Four plastic housings stand side by side in a DIN rail surge protector, and at two places on the back of each of the three joints this part holds neighbouring feet together; it is fitted by hand, 120,000 a year at six per unit, for indoor boards at up to 40 °C. From the middle of the joint on the feet's back face, the two adjoining foot walls reach 2.05 mm to either side and thicken by 1° with depth, each with a bead 12 mm long and 0.25 mm high whose crest is 1 mm deep; the pockets beside them extend to 9 mm from the middle and are at least 3.6 mm deep, and a mounting plate lies 2.5 mm behind the face. If the row is lifted by one end, front down, the other three housings weigh 9 N and pull the joint open about its front edge with 9 x 54 / 62 = 8 N, shared by two places.

Two thin walls must be gripped from behind, by a push and without tools. I use a spring clip of 0.3 mm C45 strip, sheared and formed while soft, then hardened. Soft steel would stay bent after passing the beads.

The free waist is 3.8 mm wide, against about 4.2 mm of wall at that depth, so the seated clip keeps squeezing. It lies 2.3 mm deep, behind the beads, and each leg must open 0.4 mm to pass them. The tips flare to 5.2 mm; the beads measure 4.6 mm across, so a straight push spreads the legs.

The legs fold back under the clip's flat back and slant inward. This makes them longer, and so more yielding, than straight legs in the 3.6 mm pocket. The back stands only 0.3 mm above the feet. Bends have a 0.45 mm inside radius, 1.5 thicknesses. Zinc flake protects the hardened steel without bringing in hydrogen, which could crack it. The holding force is to be tested.

CAD program (CadQuery, mm):

```python
"""Pole clip. Springs over the foot walls of two neighbouring bases and holds them together."""

import cadquery as cq

CLIP_W, CLIP_T, CLIP_R = 12, 0.3, 0.45
CLIP_JAW = [(2.7, -3.3), (1.7, -2.1), (6.5, CLIP_T / 2)]  # drawn free: its waist is 0.2 inside the wall it grips
CLIP_LINE = [*CLIP_JAW, *[(-x, y) for x, y in reversed(CLIP_JAW)]]


def side(line, distance):
    """The corners of a line moved sideways, to its right if distance is positive."""
    points = [cq.Vector(x, y, 0) for x, y in line]
    normals = [(b - a).normalized().cross(cq.Vector(0, 0, 1)) for a, b in zip(points, points[1:])]
    return [
        p + (m + n) * (distance / (1 + m.dot(n)))
        for p, m, n in zip(points, normals[:1] + normals, normals + normals[-1:])
    ]


right = side(CLIP_LINE, CLIP_T / 2)
left = side(CLIP_LINE, -CLIP_T / 2)

clip = cq.Workplane("XY").polyline(right + left[::-1]).close().extrude(CLIP_W / 2, both=True)

# the waist bends to the right, the shoulders to the left
inside = [right[1], left[2], left[3], right[4]]
outside = [left[1], right[2], right[3], left[4]]
for corners, radius in ((inside, CLIP_R), (outside, CLIP_R + CLIP_T)):
    clip = (
        clip.edges("|Z")
        .filter(lambda e: any((e.Center() - p).Length < 1e-3 for p in corners))
        .fillet(radius)
    )

result = clip
```
